The back of a camping chair hangs on two posts, and this piece makes the left-hand loop behind the back panel. Datum: the post's axis at its capped top; measure down, inward (toward the chair's middle) and outward.

- Post: vertical, 16 mm.
- The back panel passes in front of the post and leans 5°, so lower down it stands further ahead.
- The panel's top edge is 16 mm above the datum, and 5 mm higher toward the middle. Its side edge is 21.6 mm outward. Tape 8 mm wide binds panel and pocket along both.
- A 4 mm blind rivet with a 9 mm washer, set from the rear 76.5 mm down, pins the pocket to the post.
- A leaning sitter puts 75 N rearward on this post, and the panel also pulls inward.
- It is sewn up before the post goes in from below. Rain and sun; 200,000 a year.

It is cut from 0.5 mm coated polyester, which sews well to a cloth panel and weathers outdoors. The piece goes round the rear of the post and comes back flat to the panel on both sides.

There is little room outward, so the cloth leaves the post steeply there, at 65°, and lies flat again for the tape. Inward it leaves at 35° and runs on to 41 mm from the axis, which gives a strip for the seam. As the panel leans away from the post, the loop gets deeper toward its mouth, by nearly 10 mm over its length, and this also helps to lead the post in.

The pocket is 110 mm deep from the panel's top edge, so about 17 mm of cloth remain between the rivet and the mouth. A 4.2 mm hole is punched for the rivet. The top follows the panel's edge, rise included, so that one run of tape closes both.

CAD program (CadQuery, mm):

```python
"""Left post pocket, drawn at the right post and mirrored at the end.

The origin is at the chair's middle, level with the ends of the panel's top edge: x runs across,
y up the leaning panel, z forward. The brief's datum is at (-215.4, -16, 0).
"""

from math import cos, radians, sin
import cadquery as cq

TUBE = 16
BRACE_PITCH = 535
OPEN = 44
POCKET_RIVET_Z = 710
POST_LENGTH = 780
BLIND_HOLE = 4.2
CAP_HEAD = 3
PAD = 3.5
PIVOT = 23
CLOTH = 0.5
BINDING = 8
SEAM = 15
CLOTH_ROOM = 500  # more than any panel reaches from its origin
BACK_X = 237
BACK_TILT = 5
BAND_H = 122
POCKET_SEAM = 181
CROWN = 5
POCKET_WRAP = (35, 65)
POCKET_W = 52
POST_POCKET_X = 174
POST_POCKET_H = 110
SPAN = BRACE_PITCH * cos(radians(OPEN))
CORNER = SPAN / 2 + PIVOT
END_ROOM = TUBE / 2 + BINDING  # cloth past a tube's cap: to close over it, and for the seam
POST_TOP = PAD + POST_LENGTH

BACK_TOP = [(BACK_X, 0, 12), (CORNER - TUBE, 0, 25), (POCKET_SEAM, CROWN, 25)]
POST_POCKET_SHAPE = [(POST_POCKET_X, -POST_POCKET_H, 3), (BACK_X, -POST_POCKET_H, 3), *BACK_TOP, (POST_POCKET_X, CROWN, 1)]
BACK_PLACE = cq.Location((0, CORNER, POST_TOP + CAP_HEAD), (1, 0, 0), 90 - BACK_TILT) * cq.Location((0, END_ROOM, 0))
POST_PLACE = BACK_PLACE.inverse * cq.Location((CORNER, CORNER, 0), (1, 0, 0), 90)  # the right post's axis at the floor, as the back panel sees it, with y up the post


def outline(corners):
    """The block inside rounded corners, to both sides of the back."""
    block = cq.Workplane("XY").polyline([(x, y) for x, y, _ in corners]).close().extrude(2 * TUBE, both=True)
    for x, y, r in corners:
        block = block.edges("|Z").edges(cq.selectors.NearestToPointSelector((x, y, 0))).fillet(r)
    return block


def post_sleeve(grow):
    """The room in the right post's pocket, grown all round: it follows the post, and runs out flat on the back."""
    a, b = (radians(angle) for angle in POCKET_WRAP)
    r = TUBE / 2 + grow
    top = 3 * TUBE
    section = cq.Plane(POST_PLACE * cq.Location((0, POST_TOP, 0), (1, 0, 0), 90))
    sleeve = (
        cq.Workplane(section)
        .moveTo(-r * sin(a), -r * cos(a))
        .threePointArc((0, -r), (r * sin(b), -r * cos(b)))
        .lineTo((r + top * cos(b)) / sin(b), top)
        .lineTo(-(r + top * cos(a)) / sin(a), top)
        .close()
        .extrude(BAND_H + SEAM, both=True)
    )
    above = cq.Workplane("XY", origin=(CORNER, 0, 0)).box(
        CLOTH_ROOM, CLOTH_ROOM, CLOTH_ROOM, centered=(True, True, False)
    )
    flange = cq.Workplane("XY", origin=(CORNER, 0, -grow)).box(
        4 * POCKET_W, CLOTH_ROOM, grow + CLOTH / 2, centered=(True, True, False)
    )
    # the sleeve's long edges on the flange taper, so they run along neither x nor y
    return (
        sleeve.cut(above)
        .union(flange)
        .faces("|Z")
        .faces("<Z")
        .edges("%LINE and (not |X) and (not |Y)")
        .fillet(2 - grow)
    )


rivet_hole = (
    cq.Workplane(cq.Plane(POST_PLACE))
    .center(0, POCKET_RIVET_Z)
    .circle(BLIND_HOLE / 2)
    .extrude(-TUBE)
)

pocket = (
    post_sleeve(CLOTH)
    .cut(post_sleeve(0))
    .intersect(outline(POST_POCKET_SHAPE))
    .cut(rivet_hole)
    .mirror("YZ")
)

result = pocket
```
